- Plain bearing between a hardened pinion and the fixed axle it turns on, in a servo.
- Pinion: ground bore 3 mm, 5.2 mm long, with a 0.3 mm lead-in at the end where the bush enters. The bush must stay fixed in it.
- Axle: hardened and ground steel, 1.99 mm. It enters from that same end, where a blend to a thinner part reaches 0.24 mm into the bush.
- Load at stall about 220 N across the axle; up to 200 rpm, often swinging to and fro.
- Radial play about 0.01 mm on the diameter, as it shows at the servo's output.
- Greased at assembly, not again until repair. 3,000 a year.

Steel on steel could gall under 220 N in a slow, swinging joint with one greasing, so the running surface is phosphor bronze. Turned from bar and reamed, it can also be sized again after pressing, which a hardened bore can't.

It fills the pinion's whole 5.2 mm. At stall the mean pressure is 220 / (2 x 4.9) ≈ 22 MPa, modest for bronze at this speed.

The outside is 3.02 mm, a press fit of 0.02 mm in the 3 mm bore. The inside is 2 mm, which gives the 0.01 mm of play on the axle once the bush has been sized. The wall is 0.5 mm.

The two ends differ. One has a 0.3 mm chamfer outside, to enter the pinion. The other has a 0.3 mm cone inside, which guides the axle in and clears its blend.

CAD program (CadQuery, mm):

```python
"""Bush. The pin enters at its lower end; its upper end enters the pinion."""

import cadquery as cq

LEAD_IN = 0.3
GEAR_BORE = 2
PINION_3_STUB = 1.9
PINION_3_FACE = 3.3
BUSH_SEAT_D, BUSH_GRIP, BUSH_L = 3, 0.02, PINION_3_STUB + PINION_3_FACE  # pinion 3 runs on a bush

bush = (
    cq.Workplane("XY")
    .circle((BUSH_SEAT_D + BUSH_GRIP) / 2)
    .extrude(BUSH_L)
    .faces(">Z")
    .edges()
    .chamfer(LEAD_IN)
    .faces(">Z")
    .workplane()
    .hole(GEAR_BORE)
    .faces("<Z")
    .edges(cq.selectors.RadiusNthSelector(0))
    .chamfer(LEAD_IN)
)

result = bush
```
